A steering bearing is filled with balls through a radial hole in its inner ring, and I need the piece that closes that hole afterwards.

The hole is 12 mm in diameter and runs from the ring's bore (radius 64) to its outer face (radius 89). The 10 mm balls run on a circle of radius 90, in the hole's mid-plane, with 0.04 mm play. They roll past the plug at every steering move under up to 1.2 kN each. The ring isn't hardened round the hole, so nothing there may carry a ball. A 4 mm pin, parallel to the ring's axis and at radius 73, keeps the plug from moving or turning. Nothing may stand out of either face of the ring. The race is greased. 600 pieces a year.

The plug completes the race without bearing load. It is a turned pin of 42CrMo4, 11.96 mm in diameter, so it slides into the 12 mm hole by hand. At 24.7 mm it is 0.3 shorter than the ring's wall, and neither end stands out.

Its outer end carries a milled piece of the race: a groove of 5.02 mm radius, curved to follow the ball circle but set 0.1 mm further in. A ball passing over it runs free for a moment while its neighbours carry the load, so the plug can be left soft.

The groove has to line up with the race. The 4 mm cross hole, 9 mm from the inner end, does that: once the pin is through, the plug can neither turn nor creep toward the balls. A 0.5 mm chamfer on the inner end takes off the sharp edge.

The model, in CadQuery:

```python
"""Loading plug. Its z points outward from the ring's bore, its y along the ring's axis. Its piece of the race is soft, and lies back so that no ball bears on it."""

import cadquery as cq

SLIP = 0.04  # off a spigot's diameter
LEAD = 0.5  # chamfer on the inner end, which goes in last
INNER_BORE = 128
INNER_D = 178
RACE_PCD = 180
BALL_D = 10
RACE_PLAY = 0.04
PLUG_D = 12
PLUG_PIN = 4
PLUG_PIN_R = 73
PLUG_RELIEF = 0.1

PLUG_L = (INNER_D - INNER_BORE) / 2 - 0.3

plug = (
    cq.Workplane("XY")
    .circle((PLUG_D - SLIP) / 2)
    .extrude(PLUG_L)
    .faces("<Z")
    .chamfer(LEAD)
    .faces(">Z")
    .chamfer(0.3)
)

race = (
    cq.Workplane("XY", origin=(0, 0, -INNER_BORE / 2))
    .moveTo(RACE_PCD / 2 - PLUG_RELIEF, 0)
    .circle((BALL_D + RACE_PLAY) / 2)
    .revolve(360, (0, 0, 0), (0, 1, 0))
)

pin_hole = (
    cq.Workplane("XZ", origin=(0, 0, PLUG_PIN_R - INNER_BORE / 2))
    .circle(PLUG_PIN / 2)
    .extrude(PLUG_D / 2, both=True)
)

result = plug.cut(race).cut(pin_hole)
```
